- One of two equal plates that hold a folding two-blade propeller between them, 6.8 mm apart.
- Datum: the shaft's axis. The shaft's head, 9 mm across and 2.3 mm high, centres the lower plate.
- Four M3 screws on a 20 mm circle, at 45 degrees to the blades' line, clamp both plates to the motor.
- The blades swing on M3 screws 20 mm to either side of the axis. Their roots turn against washers 19 mm across, which need backing.
- Each blade weighs about 27 g with its centre 120 mm out, and turns at up to 5,000 rpm. It lifts 23 N, about 165 mm beyond its pivot.
- Imbalance shakes the camera, so the fit on the shaft matters.
- 1,600 a year.

At 5,000 rpm a blade pulls with 0.027 x 524² x 0.12 = 890 N, or 445 N on each plate. Its lift adds a couple: 23 x 165 N·mm over the 8.8 mm between mid-planes is 430 N, which pulls on the lower plate. That plate therefore carries about 875 N.

With 2 mm of 7075-T6 the section beside the pivot hole, about 16 mm of width, sees 27 MPa. The wall of the hole sees 875/(3 x 2) = 146 MPa, and this load returns with every flight, so I take the strong alloy.

The plate is flat and laser-cut. Screw holes of 3.1 mm are then drilled, and the 9 mm centre hole is reamed, because a laser edge is too rough to centre a rotor. A 9.1 mm hole would have 0.1 mm of play on the 9 mm head, and let the propeller sit 0.05 mm off the axis. Balance grade G6.3, to which the motor's bell is balanced, allows 6.3/524 = 0.012 mm at 5,000 rpm. The hole is therefore 9 H7, measured after anodising, and I ask the shaft's designer to grind the head to 9 h6, in one set-up with the journals. This leaves at most 0.024 mm of play, or 0.012 mm off the axis. The head doesn't reach the upper plate, which its screw holes alone would let sit 0.05 mm off. So an expanding arbor lines up both centre holes on the bench while the blades' screws are tightened. The ends have a 9.5 mm radius, which backs the washers fully. The middle is 27 mm across, and straight flanks join it to the ends.

The part in OpenSCAD (millimetres):

```openscad
// Hub plate.

$fn = 96;

SHAFT_HEAD = 9;
HUB_T = 2;
HUB_R = 13.5;
HUB_END_R = 9.5;
HUB_SCREW_R = 10;
BLADE_R = 20;
eps = 0.01;

function ring_of(r, count, start = 0) =
    [for (i = [0 : count - 1]) let (t = start + 360 * i / count) r * [cos(t), sin(t)]];

HUB_SCREWS = ring_of(HUB_SCREW_R, 4, 45);
BLADE_PIVOTS = ring_of(BLADE_R, 2);

module discs(d, points = [[0, 0]]) {
    for (p = points)
        translate(p) circle(d = d);
}

module hub_outline() {
    hull() {
        circle(HUB_R);
        discs(2 * HUB_END_R, BLADE_PIVOTS);
    }
}

module plate() {
    difference() {
        linear_extrude(HUB_T) hub_outline();
        translate([0, 0, -eps]) linear_extrude(HUB_T + 2 * eps) {
            discs(SHAFT_HEAD);  // reamed, H7 after anodising; the shaft's head must be h6
            discs(3.1, concat(HUB_SCREWS, BLADE_PIVOTS));
        }
    }
}

plate();
```
